- Holds three flat cables still where they leave a winding well, so that a finger's turning never reaches their plugs.
- Seat: the well's flat underside, with two M2 threaded inserts, 4 mm deep, at 4.3 mm either side of the centre.
- Cables: 2.4 mm wide and 0.3 mm thick each, stacked; they cross the centre square to the line of the screws.
- They come down through a slot whose near edge is 3.3 mm from the centre. Keep it open.
- A silicone pad, 6 × 4 × 1 mm, goes between cables and clamp, to be squeezed by about 20 %.
- A circuit board lies 4.5 mm under the seat.
- Screws: countersunk M2 × 6.
- Only cable forces; some grease; warm electronics nearby.
- 120 a year.

At 120 a year, with hardly any load, a moulding tool isn't worth making. The clamp is printed in PA12 powder and tumbled, which also breaks the edges beside the cables.

It is a small bridge, 14.6 mm long and 6 mm wide. At that width it stops 0.3 mm short of the cable slot. A channel 4.2 mm wide crosses it and takes the pad. It is 1.7 mm deep: three cables use 0.9 mm and leave 0.8 mm for the 1 mm pad, which is the 20 % squeeze. The ends seat on the well, so the screws can't crush the cables.

The bridge is 2.7 mm thick, with 1 mm of nylon under the channel and 1.8 mm left above the board. The countersunk heads lie flush, and the screws reach 3.3 mm into their inserts.

CAD program (FreeCAD, mm):

```python
"""Flex clamp. A bridge with a pad, which holds three flexes under their well; beyond it they lie still."""

import FreeCAD as App
import Part
from FreeCAD import Vector

CLEAR = {1.6: 1.8, 2: 2.2, 2.5: 2.7, 3: 3.4, 4: 4.5, 6: 6.6}
SUNK_HEAD = {1.6: 3, 2: 4.48, 4: 8.96}
PLUG_W = 4.2
WELL_HUB = 6
CLAMP_SCREWS = [(0, -4.3), (0, 4.3)]
CLAMP_T = 2.7
CLAMP_WAY = 1.7
Z = Vector(0, 0, 1)


def on_level(z, spots=((0, 0),)):
    return [Vector(x, y, z) for x, y in spots]


def countersunk(shape, points, out, m, depth, under=0.0):
    """The head lies flush, or so far under the face."""
    mouth = SUNK_HEAD[m] + 2 * under
    for p in points:
        shape = shape.cut(Part.makeCylinder(CLEAR[m] / 2, depth, p, -out))
        shape = shape.cut(Part.makeCone(mouth / 2, CLEAR[m] / 2, (mouth - CLEAR[m]) / 2, p, -out))
    return shape


def clamp_outline(z):
    """The clamp's outline, with a screw at the centre of each round end."""
    r = WELL_HUB / 2
    y0, y1 = CLAMP_SCREWS[0][1], CLAMP_SCREWS[1][1]
    return Part.Face(Part.Wire([
        Part.LineSegment(Vector(r, y0, z), Vector(r, y1, z)).toShape(),
        Part.Arc(Vector(r, y1, z), Vector(0, y1 + r, z), Vector(-r, y1, z)).toShape(),
        Part.LineSegment(Vector(-r, y1, z), Vector(-r, y0, z)).toShape(),
        Part.Arc(Vector(-r, y0, z), Vector(0, y0 - r, z), Vector(r, y0, z)).toShape(),
    ]))


clamp = clamp_outline(-CLAMP_T).extrude(Z * CLAMP_T)
clamp = clamp.cut(Part.makeBox(2 * WELL_HUB, PLUG_W, 2 * CLAMP_WAY, Vector(-WELL_HUB, -PLUG_W / 2, -CLAMP_WAY)))
clamp = countersunk(clamp, on_level(-CLAMP_T, CLAMP_SCREWS), -Z, 2, CLAMP_T)

result = clamp.removeSplitter()
Part.show(result)
```
